An unmanned aircraft stows its camera behind two belly doors; yours is the right one, 15 a year. Measure x rightward from the centre plane, y aft from the opening's front edge, z from the ground.

The opening is 208 mm long and reaches up to z 297. The belly there is lowest on the centre plane, at z 256, and about 4.5 mm higher at x 50; it is about 99 mm in half width, with corners rounded over 45 mm of height. The left door meets yours at x 0.

Hinge line: x 89.5, z 285, with fixed lugs 8 mm wide at y 26 and 194, for 3 mm pins, 24 mm long, that are bonded into the door. The door swings 85° down. A pushrod's 3 mm pin drives it at y 6, x 73.3, z 299.9 when shut, with up to 136 N straight up or down; its clevis slot is 2.3 mm wide.

The stowed camera is a ball of 58 mm radius centred at x 0, y 104, z 312. Cooling air needs 600 mm² of outlet near the rear. When shut, it must stay above z 200. Rain and grass strike it.

The ball reaches down to z 254, but a 2 mm skin along the belly would have its inner face at 258. The door must therefore swell. It dips 9 mm under the ball, which leaves about 5 mm, and 15 mm farther aft. Three slots of 6 × 40 mm behind the deepest point give 710 mm² for the air.

A curved skin with hinge and lever in one piece suits PA12 powder printing; a mould would not pay at 15 a year. It is filled and painted against wet and dirt.

A 7 mm barrel runs along the hinge line, with 8.6 mm gaps for the lugs. The hinge lies inside the skin, so the outer edge swings inward on opening. That edge is trimmed to 13.5 mm radius about the hinge, or it would catch the body. Seams of 1.2 mm part it from the opening's ends and from the other door.

The lever is a 2 mm blade, to enter the clevis. It runs into the skin over 18 mm of height, about 30 mm along the curve, where 136 N at 16.2 mm from the hinge gives about 7 MPa. The 7 mm eye bears more: 136 N on the 7.6 mm² beside its 3.2 mm hole gives 18 MPa, and printed PA12 breaks at about 45.

The model, in FreeCAD:

```python
"""Right belly door, drawn as the left one and mirrored.

Here x runs to the left, so the door lies at negative x, and y runs aft from the aircraft's nose: the opening's front edge is at y 544.
"""

import math
import FreeCAD as App
import Part
from FreeCAD import Vector

SEAM = 1.2  # gap round hatches and doors
PLY = 6
POD = [(0, 0, 364, 364, 364), (4, 16, 384, 347, 364), (15, 31, 405, 331, 366), (53, 58, 443, 310, 372), (130, 92, 492, 289, 384), (250, 127, 544, 275, 402),
       (400, 152, 590, 275, 422), (600, 165, 624, 281, 440), (780, 165, 635, 285, 448), (1000, 156, 618, 288, 452), (1150, 140, 608, 291, 455),
       (1300, 110, 604, 298, 460), (1380, 89, 602, 311, 465), (1440, 64, 598, 340, 470)]
KEEL = [(0, 4, 366, 20, 2), (53, 20, 335, 25, 2), (130, 40, 300, 30, 2.2), (250, 62, 268, 40, 2.4), (400, 88, 257, 45, 2.8), (600, 100, 256, 45, 3), (950, 98, 256, 45, 3),
        (1080, 88, 256, 45, 3), (1140, 64, 257, 45, 2.6), (1200, 47, 263, 45, 2.2), (1300, 44, 275, 45, 2.1), (1440, 43, 291, 45, 2.1)]
POD_FULLNESS = [(0, 2.1), (500, 2.6), (1440, 2.6)]
KEEL_BLEND = 80  # the higher, the tighter the fillet between keel and belly
POD_DRAFT = (1.5, 3)  # at the upper and the lower seam
KEEL_LINE = [(0, -64), (250, -63), (400, -58), (600, -55.6), (1020, -55.3), (1080, -56.5), (1140, -64.5), (1200, -70), (1300, -69), (1380, -63), (1440, -52)]  # y, and the angle at which the keel leaves the belly
POD_POINTS = ((90, 82, 70, 56, 42, 28, 14, 0), (0.25, 0.48, 0.66, 0.79, 0.87, 0.93, 0.97, 1), (0.05, 0.11, 0.19, 0.29, 0.41, 0.55, 0.7, 0.85, 1))
POD_FRONT = 70
BAY_FRAME = 530
SLIM_PLANE, SLIM_ARM = 14, 22
ARM_THICK, ARM_EYE, LINK_PIN = 2, 7, 3
DOOR_Y, DOOR_TOP, DOOR_WALL = (544, 752), 297, 2
DOOR_SWELL = [(544, 0), (590, 3), (640, 8), (680, 13), (705, 15), (722, 13), (734, 5), (744, 0), (752, 0)]  # y, and how far the doors swell below the keel
DOOR_SWELL_HALF, DOOR_STATIONS = 97, [544, 566, 590, 615, 640, 660, 680, 694, 705, 714, 722, 728, 734, 739, 744, 748, 752]
DOOR_HINGE, DOOR_BARREL, DOOR_PIN, DOOR_LUG, DOOR_LUG_Y = (89.5, 285), 7, (3, 24), 8, (570, 738)  # the hinge lies inside the skin
DOOR_LIP = 13.5
DOOR_RAIL = (86, 110, 300, 316)  # x and z limits
DOOR_TRAVEL = 85
OUTLET, OUTLET_Y = (6, 46, 6), (712, 722, 732)  # x limits and width: the cooling air leaves at the back of the swelling


def sin(degrees):
    return math.sin(math.radians(degrees))


def cos(degrees):
    return math.cos(math.radians(degrees))


def tan(degrees):
    return math.tan(math.radians(degrees))


def steps(first, last, count):
    return [first + (last - first) * k / count for k in range(count + 1)]


def block(xs, ys, zs):
    return Part.makeBox(xs[1] - xs[0], ys[1] - ys[0], zs[1] - zs[0], Vector(xs[0], ys[0], zs[0]))


def rod(diameter, start, end):
    return Part.makeCylinder(diameter / 2, (end - start).Length, start, end - start)


def arc_profile(arc, corners):
    """A face bounded by an arc through three points and by straight lines from its end, past the corners, to its start."""
    lines = Part.makePolygon([arc[2], *corners, arc[0]]).Edges
    return Part.Face(Part.Wire([Part.Arc(*arc).toShape(), *lines]))


def extrude_aft(face, front, rear):
    """The profile is drawn in xy, and its y becomes z."""
    solid = face.extrude(Vector(0, 0, front - rear))
    solid.Placement = App.Placement(Vector(0, front, 0), App.Rotation(Vector(1, 0, 0), 90))
    return solid


def fair(rows, station, scale_of=float):
    """A row between the given ones, on curves that pass through them and never overshoot."""
    places, here = [scale_of(r[0]) for r in rows], scale_of(station)
    k = max(i for i in range(len(rows) - 1) if i == 0 or places[i] <= here)
    step = places[k + 1] - places[k]
    t, row = (here - places[k]) / step, []
    for column in list(zip(*rows))[1:]:
        rates = [(b - a) / (v - u) for a, b, u, v in zip(column, column[1:], places, places[1:])]
        slopes = [rates[0], *(2 * p * q / (p + q) if p * q > 0 else 0 for p, q in zip(rates, rates[1:])), rates[-1]]
        row.append((1 + 2 * t) * (1 - t) ** 2 * column[k] + t * t * (3 - 2 * t) * column[k + 1] + step * t * (1 - t) * ((1 - t) * slopes[k] - t * slopes[k + 1]))
    return row


def solve(too_small, low, high):
    for _ in range(26):
        middle = (low + high) / 2
        low, high = (middle, high) if too_small(middle) else (low, middle)
    return middle


def pod_row(y):
    return (*fair(POD, y, math.sqrt), *fair(POD_FULLNESS, y), *fair(KEEL, y))


def pod_skin(y, angle):
    """A point of the left skin: a superellipse, blended with the keel. The angle runs from 90 at the top to -90 at the bottom."""
    half, top, bottom, mid, n, keel_half, keel_bottom, corner, keel_n = pod_row(y)
    high, draft = (top - mid, POD_DRAFT[0]) if angle > 0 else (mid - bottom, POD_DRAFT[1])
    c, s = abs(cos(angle)), abs(sin(angle))
    reach = (c ** n + s ** n) ** (-1 / n)
    if angle < 0 and y > POD_FRONT:
        keel = solve(lambda r: (r * c * half / keel_half) ** keel_n + (max(r * s * high - mid + keel_bottom + corner, 0) / corner) ** keel_n < 1, 0, 2)
        reach = (reach ** KEEL_BLEND + keel ** KEEL_BLEND) ** (1 / KEEL_BLEND)
    x = half * reach * c
    return Vector(x, y, mid + sin(angle) * (high * reach - x * tan(draft)))


def pod_point(y, angle, inset=0):
    """The same, inset square to the skin but kept in the plane at y."""
    point = pod_skin(y, angle)
    if inset:
        normal = pod_normal(y, angle)
        inward = Vector(normal.x if abs(angle) < 90 else 0, 0, normal.z)
        point = point - inward * (inset / inward.Length ** 2)
    return point


def pod_normal(y, angle):
    return (pod_skin(y + 1, angle) - pod_skin(y - 1, angle)).cross(pod_skin(y, min(angle + 3, 90)) - pod_skin(y, max(angle - 3, -90))).normalize()


def pod_angle(y, z, inset=0):
    return solve(lambda a: pod_point(y, a, inset).z < z, -90, 90)


def pod_x(y, z, inset=0):
    return pod_point(y, pod_angle(y, z, inset), inset).x


def pod_angles(y):
    (line,), (upper, belly, keel) = fair(KEEL_LINE, y), POD_POINTS
    return [*upper, *(line * share for share in belly), *(line - (90 + line) * share for share in keel)]


DOOR_ARM = 180 - DOOR_TRAVEL / 2  # the arms' direction with the left door shut, from +x toward +z
DOOR_HORN = (DOOR_HINGE[0] + SLIM_ARM * cos(DOOR_ARM), DOOR_HINGE[1] + SLIM_ARM * sin(DOOR_ARM))
DOOR_HORN_Y = BAY_FRAME + PLY + SLIM_PLANE


def tangent(point, centre, radius, side):
    out = point - centre
    turn = App.Rotation(Vector(0, 0, 1), side * math.degrees(math.acos(radius / out.Length)))
    return centre + turn.multVec(out) * (radius / out.Length)


def blade_outline(eye, root, radius=ARM_EYE / 2):
    """A lever from a root, whose points run from rear to front, round an eye."""
    rear, front = root[0], root[-1]
    a, b = tangent(front, eye, radius, 1), tangent(rear, eye, radius, -1)
    tip = eye + (eye - (front + rear) * 0.5).normalize() * radius
    return arc_profile((a, tip, b), root)


def door_pins():
    """y of each pin's front end."""
    return [y - DOOR_PIN[1] / 2 for y in DOOR_LUG_Y]


def along_hinge(diameter, front, rear):
    return rod(diameter, Vector(DOOR_HINGE[0], front, DOOR_HINGE[1]), Vector(DOOR_HINGE[0], rear, DOOR_HINGE[1]))


def door_body(inset):
    """The keel's left half, solid, with the swelling under the camera."""
    def section(y):
        (depth,), keel = fair(DOOR_SWELL, y), pod_angles(y)[-len(POD_POINTS[2]) - 1:]
        run = [pod_point(y, a, inset) - Vector(0, 0, depth * max(1 - (pod_skin(y, a).x / DOOR_SWELL_HALF) ** 8, 0)) for a in keel]
        curve = Part.BSplineCurve()
        curve.interpolate(Points=run, Parameters=[float(k) for k in range(len(run))])
        lines = Part.makePolygon([run[-1], Vector(0, y, DOOR_RAIL[3]), Vector(run[0].x, y, DOOR_RAIL[3]), run[0]]).Edges
        return Part.Wire([curve.toShape(), *lines])

    return Part.makeLoft([section(y) for y in DOOR_STATIONS], True, False, False, 8)


def make_barrel(front, rear):
    """The hinge's barrel, with the web that joins it to the skin."""
    radius, web, half = DOOR_BARREL / 2, 5.6, 2
    x = math.sqrt(radius ** 2 - half ** 2)
    face = arc_profile((Vector(x, half, 0), Vector(-radius, 0, 0), Vector(x, -half, 0)), [Vector(web, -half, 0), Vector(web, half, 0)])
    barrel = extrude_aft(face, front, rear)
    barrel.rotate(Vector(0, 0, 0), Vector(0, 1, 0), 25)
    barrel.translate(Vector(DOOR_HINGE[0], 0, DOOR_HINGE[1]))
    return barrel


def make_outlet(y):
    outlet = block(OUTLET[:2], (y, y + OUTLET[2]), (0, DOOR_HINGE[1]))
    return outlet.makeFillet(2, [e for e in outlet.Edges if e.BoundBox.ZLength > 1])


def make_left_belly_door():
    front, rear = DOOR_Y[0] + SEAM, DOOR_Y[1] - SEAM
    hinge_x, hinge_z = DOOR_HINGE
    lip = (Vector(hinge_x + DOOR_LIP, hinge_z, 0), Vector(hinge_x, hinge_z + DOOR_LIP, 0), Vector(hinge_x - DOOR_LIP, hinge_z, 0))
    limits = arc_profile(lip, [Vector(SEAM / 2, hinge_z, 0), Vector(SEAM / 2, 200, 0), Vector(200, 200, 0), Vector(200, hinge_z, 0)])
    skin = [Vector(pod_x(DOOR_HORN_Y, z, DOOR_WALL / 2), z, 0) for z in steps(hinge_z - 18, hinge_z, 4)]
    horn_front, horn_rear = DOOR_HORN_Y - ARM_THICK / 2, DOOR_HORN_Y + ARM_THICK / 2
    horn = extrude_aft(blade_outline(Vector(*DOOR_HORN, 0), [*skin, Vector(hinge_x, hinge_z, 0)]), horn_front, horn_rear)
    horn = horn.cut(rod(LINK_PIN + 0.2, Vector(DOOR_HORN[0], horn_front - 1, DOOR_HORN[1]), Vector(DOOR_HORN[0], horn_rear + 1, DOOR_HORN[1])))

    door = make_barrel(front, rear)
    for y in DOOR_LUG_Y:
        door = door.cut(block((0, 200), (y - DOOR_LUG / 2 - 0.3, y + DOOR_LUG / 2 + 0.3), (200, DOOR_TOP)))
    shell = door_body(0).common(extrude_aft(limits, front, rear)).cut(door_body(DOOR_WALL))
    door = door.fuse(shell).removeSplitter()
    for y in OUTLET_Y:
        door = door.cut(make_outlet(y))
    door = door.fuse(horn).removeSplitter()
    for ends in ((front, door_pins()[0] + DOOR_PIN[1]), (door_pins()[1], rear)):
        door = door.cut(along_hinge(DOOR_PIN[0] + 0.1, *ends))
    return door


result = make_left_belly_door().mirror(Vector(0, 0, 0), Vector(1, 0, 0))
Part.show(result)
```
